To find a robot joint's zero, a fitter sets a dial gauge on this part and presses a pointed feeler down into a cone on the next link. The part stands in a 12 mm reamed hole in a casting and guides the feeler, a 3.96 mm rod that ends 16 mm above the casting's face; a spring 5.8 mm across and 11 mm long when fitted, standing level with that face, lifts it by a retaining clip 7 mm across, until a second such clip under this part meets its lower end, 12 mm below the face. From rest, where the upper clip's underside is 11 mm above the face, the feeler must sink 4.4 mm and stop. It works by hand a few times a year, in grit and oil mist, and must never shift in its hole. With six joints on each of 900 robots, 5,400 are needed yearly.

Everything here lies on one axis, so it is turned from C45 bar in one piece and blackened against rust.

The shank is 12.03 mm across and 12 mm long. In a 12 mm reamed hole that is a press fit, which keeps the zero where it was set. A 16 mm collar lands on the casting and fixes the height, and the 14 mm top gives the gauge a flat seat level with the feeler's end.

The bore has three steps. The lowest, 4 mm over the shank's length, guides the feeler with 0.04 mm of play. Above it a 6.2 mm bore holds the spring upright. At 6.6 mm above the face it opens to 7.5 mm, which lets the 7 mm clip through. The upper clip starts at 11 mm and lands on that step, so the travel is 11 - 6.6 = 4.4 mm.

Through an open mouth, grit could fall past the clip, which has 0.25 mm of room all round, and jam the feeler in its guide. So a push-on cap of NBR rubber, which stands oil, covers the 14 mm top and comes off only for zeroing. Its bore, 13.6 mm across and 9 mm deep, grips the plain top by its stretch. Its flat floor rests on the gauge's seat, level with the feeler's end, and so doesn't hold the feeler down.

With a 1.5 mm wall the cap is 17 mm across once fitted. One of the castings sinks this part in a pocket 24 mm across and 14 mm deep, which leaves 3.5 mm round the cap but only 2 mm of the top standing out. Fingers can't grip it there, so the cap has a tab to pull it off by.

The part in FreeCAD (millimetres):

```python
"""Zeroing cartridge."""

import FreeCAD as App
import Part
from FreeCAD import Vector

LEAD_IN = 0.5
pressed = lambda d: d + 0.03  # a pin that is pressed into a reamed hole of d
FEELER_D = 4
CARTRIDGE_SHANK = 12


def spin(corners):
    """Revolves a half section of (radius, height) about the Z axis."""
    points = [Vector(r, 0, z) for r, z in corners]
    face = Part.Face(Part.makePolygon(points + points[:1]))
    return face.revolve(Vector(0, 0, 0), Vector(0, 0, 1), 360)


FEELER_TRAVEL = 4.4
SPRING_BORE = 6.2
FEELER_TOP = 16
FEELER_SPRING = (0.4, 5.8, 11, 16)


def make_zeroing_cartridge():
    c = LEAD_IN
    shank = pressed(CARTRIDGE_SHANK) / 2
    feeler = FEELER_D / 2
    spring = SPRING_BORE / 2
    shoulder = FEELER_SPRING[2] - FEELER_TRAVEL

    # The 14 mm top stays plain, for a push-on rubber cap that keeps grit out
    outside = [
        (shank - c, -12), (shank, -12 + c),
        (shank, 0), (8 - c, 0), (8, c),
        (8, 6), (7, 6),
        (7, FEELER_TOP - c), (7 - c, FEELER_TOP),
    ]
    inside = [
        (feeler + c, -12), (feeler, -12 + c),
        (feeler, -c), (feeler + c, 0), (spring, 0),
        (spring, shoulder), (3.75, shoulder),
        (3.75, FEELER_TOP - c), (3.75 + c, FEELER_TOP),
    ]
    return spin(outside + inside[::-1])


result = make_zeroing_cartridge()
Part.show(result)
```
